- Visible floor of the open scanner slot in the front of a robot's body; it also covers the running gear. One per robot, 200 a year.
- Heights from the floor, x and y from the body's centre, x forward, in mm.
- It lies on the outer wall: outline 572 wide, front end at x = 385, corners R55. The wall's side edges put its upper face at height 95 there.
- At the rear it meets a convex wall: straight at x = 111, then R190 about (-79, ±152).
- Below it, a caster beam reaches height 107 out to y = ±243, and pivot blocks reach 113 out to y = ±195.
- Above it, the scanner's lowest point is at 137, at x = 336, y = 0.
- No load but cleaning by hand. It is seen from above.

A flat sheet at the height of the side edges, 95 mm, would cut through the caster beam at 107. So the floor becomes a shallow roof: each side climbs 39 mm over 111 mm to a flat middle, 350 mm wide, at 134.

At the beam's end, y = 243, the sheet's underside is at 108.5 mm, 1.5 mm clear. Over the pivot blocks there are 12 mm. The flat middle stays 3 mm below the scanner.

The piece is 1.5 mm DC01, laser cut with two bends of about 19 degrees, which also stiffen it. Its rear edge follows the convex wall and its front corners the body's radius, so it can be welded all round, ground and coated.

The part in CadQuery (millimetres):

```python
"""Slot floor; z = 0 is at height 95, where its upper face meets the side edges."""

import math
import cadquery as cq

LENGTH = 770
WIDTH = 572
CORNER_R = 55
END, SIDE = LENGTH / 2, WIDTH / 2
CORNER_X, CORNER_Y = END - CORNER_R, SIDE - CORNER_R
SKIN, SKIN_R = 1.5, 2  # cover sheet and its inner bend radius
SLOT_X = 55
LIP_Z = 95
PLATEAU_Z = 134
PLATEAU_HALF = 175
NOSE_R, NOSE_HALF = 190, 152  # the slot's convex back wall
NOSE_ANGLE = math.asin((SIDE - SKIN - NOSE_HALF) / (NOSE_R - SKIN))
NOSE_CENTRE = SLOT_X - (NOSE_R - SKIN) * math.cos(NOSE_ANGLE)

rise = PLATEAU_Z - LIP_Z
slope = math.atan2(rise, SIDE - PLATEAU_HALF)
outer_r = SKIN_R + SKIN


def bend(r, angle):
    """The point of the +y bend at radius r, at an angle from the vertical."""
    y = PLATEAU_HALF - outer_r * math.tan(slope / 2)
    z = rise - outer_r
    return y + r * math.sin(angle), z + r * math.cos(angle)


# The +y half of the folded sheet
half = (
    cq.Workplane("YZ")
    .moveTo(0, rise)
    .lineTo(*bend(outer_r, 0))
    .threePointArc(bend(outer_r, slope / 2), bend(outer_r, slope))
    .lineTo(SIDE, 0)
    .lineTo(SIDE - SKIN * math.sin(slope), -SKIN * math.cos(slope))
    .lineTo(*bend(SKIN_R, slope))
    .threePointArc(bend(SKIN_R, slope / 2), bend(SKIN_R, 0))
    .lineTo(0, rise - SKIN)
    .close()
    .extrude(END)
)

# Trims the slope to the body's corner, square to the sheet
face = cq.Plane(
    origin=(CORNER_X, CORNER_Y, CORNER_R * math.tan(slope)),
    xDir=(1, 0, 0),
    normal=(0, math.sin(slope), math.cos(slope)),
)
corner = (
    cq.Workplane(face)
    .center(CORNER_R, CORNER_R)
    .rect(2 * CORNER_R, 2 * CORNER_R)
    .extrude(2 * SKIN, both=True)
    .cut(
        cq.Workplane(face)
        .ellipse(CORNER_R, CORNER_R / math.cos(slope))
        .extrude(2 * SKIN, both=True)
    )
)
floor = half.cut(corner).mirror("XZ", union=True)

# What lies behind the slot's back wall
nose = (
    cq.Workplane("XY")
    .center(NOSE_CENTRE, 0)
    .slot2D(2 * NOSE_HALF + 2 * NOSE_R, 2 * NOSE_R, 90)
    .extrude(2 * rise, both=True)
)

result = floor.cut(nose)
```
